The pointer of a dial pressure gauge needs a geared spindle, turned nine times as far as the sector that drives it: 15 teeth of a 90-tooth wheel of module 0.3, 20 degree pressure angle, profile shift -0.4, at 15 mm centres. Taking the rear plate's inner face as zero and measuring forward, the front plate's inner face is at 6 mm, the sector lies from 2.5 to 3 mm, a hairspring collar with a 2 mm bore from 0.4 to 1.9 mm, and the pointer's hub starts at 9 mm with a 1:15 taper bore, 1.1 mm at its mouth and 2.2 mm deep. Both plates are 0.8 mm brass with 1.2 mm bearing holes, and the rear one is backed by a brass land with a relief 2 mm wide and 0.8 mm deep behind the spindle's hole; the hairspring's torque reaches 0.16 N·mm, the hub is pushed on with about 120 N, and 200,000 spindles are made a year.

A ratio of nine against 90 teeth asks for ten, and 0.3 x (10 + 90) / 2 gives the 15 mm centres. Ten standard teeth would be undercut. A profile shift of +0.4 nearly removes that, and it balances the sector's -0.4.

The spindle is turned from nickel silver in one chucking, then hobbed. The tooth roots are at 2.49 mm diameter and the shaft beside them is 2.03 and 1.6 mm, so the hob runs out freely.

The 2.03 mm part is also the collar's seat. It is 0.03 mm tight in the 2 mm bore, and this fit alone carries the spring's torque. The pivots are 1.16 mm, with 0.15 mm of end play at each plate.

The nose tapers 1:15 over its last 2.25 mm. It is 1.11 mm where the hub's 1.1 mm mouth sits, so the hub wedges on. The push puts 120 / 0.97 = 124 MPa on that section.

The model, in build123d:

```python
"""Pinion shaft.

z = 0 is the rear pivot's end, 0.95 mm behind the rear plate's inner face, and z runs forward.
The constants that end in _Z are heights from the back of the gauge's case.
"""

from math import acos, cos, degrees, pi, radians, tan
from build123d import *

LAND_Z = 10.7
MODULE = 0.3
PINION_TEETH = 10
SHIFT = 0.4
PINION_BACKLASH = 0.01
PLATE_T = 0.8
PLATE_GAP = 6
PIVOT_HOLE = 1.2
PIVOT_D, SHAFT_D, END_PLAY = PIVOT_HOLE - 0.04, 1.6, 0.15
REAR_Z = LAND_Z + PLATE_T
FRONT_Z = REAR_Z + PLATE_GAP
COLLAR_BORE = 2
PRESS = 0.01
COLLAR_PRESS = 0.03  # this fit alone carries the hairspring's torque
TEETH_Z, TEETH_L = 13.4, 2.4
HUB_Z = 20.5
HUB_BORE = 1.1
TAPER, TAPER_L = 1 / 15, 1.5  # the hub wedges on the shaft's nose; its thin sleeve gives at about 120 N
TAPER_RUN = TAPER_L + (PIVOT_D - HUB_BORE - PRESS) / TAPER
PIVOT = (PIVOT_D, 1.1)
SPINDLE_Z = REAR_Z + END_PLAY - PIVOT[1]
PINION = [PIVOT, (COLLAR_BORE + COLLAR_PRESS, TEETH_Z - REAR_Z - END_PLAY), (MODULE * (PINION_TEETH + 2 + 2 * SHIFT), TEETH_L),
          (SHAFT_D, FRONT_Z - END_PLAY - TEETH_Z - TEETH_L), (PIVOT_D, HUB_Z + TAPER_L - FRONT_Z + END_PLAY)]


def polar(radius, angle):
    return Vector(radius, 0).rotate(Axis.Z, angle)


def stepped(steps, edge=0.1):
    """A round piece standing on z = 0, with both ends chamfered."""
    with BuildPart() as piece:
        with BuildSketch(Plane.XZ):
            z = 0
            for diameter, length in steps:
                with Locations((0, z)):
                    Rectangle(diameter / 2, length, align=Align.MIN)
                z += length
        revolve(axis=Axis.Z)
        rims = piece.edges().filter_by(GeomType.CIRCLE).sort_by(Axis.Z)
        chamfer([rims[0], rims[-1]], edge)
    return piece.part


def tooth_gap(teeth, shift, backlash):
    """The space between two 20 degree involute teeth, on the x axis."""
    pitch_r, alpha = MODULE * teeth / 2, radians(20)
    base_r, root_r, top_r = pitch_r * cos(alpha), pitch_r + MODULE * (shift - 1.25), pitch_r + MODULE * (shift + 1.2)
    width = MODULE * (pi / 2 - 2 * shift * tan(alpha)) + backlash

    def flank(r):
        roll = acos(min(base_r / r, 1))
        return polar(r, degrees(width / (2 * pitch_r) + tan(roll) - roll - tan(alpha) + alpha))

    points = [flank(root_r + (top_r - root_r) * k / 6) for k in range(7)]
    with BuildSketch() as gap:
        with BuildLine():
            Spline(points)
            Polyline(points[-1], (top_r, 0), (root_r, 0), points[0])
        make_face()
        mirror(about=Plane.XZ)
    return gap.sketch


with BuildPart() as pinion:
    add(stepped(PINION, 0.05))
    with BuildSketch(Plane.XZ):  # tapered nose
        end = HUB_Z + TAPER_L - SPINDLE_Z
        Polygon((PIVOT_D / 2, end - TAPER_RUN), (PIVOT_D, end), ((PIVOT_D - TAPER * TAPER_RUN) / 2, end), align=None)
    revolve(axis=Axis.Z, mode=Mode.SUBTRACT)
    with BuildSketch(Plane.XY.offset(TEETH_Z - SPINDLE_Z)):
        with PolarLocations(0, PINION_TEETH, 180 / PINION_TEETH):
            add(tooth_gap(PINION_TEETH, SHIFT, PINION_BACKLASH))
    extrude(amount=TEETH_L, mode=Mode.SUBTRACT)

result = pinion.part
```
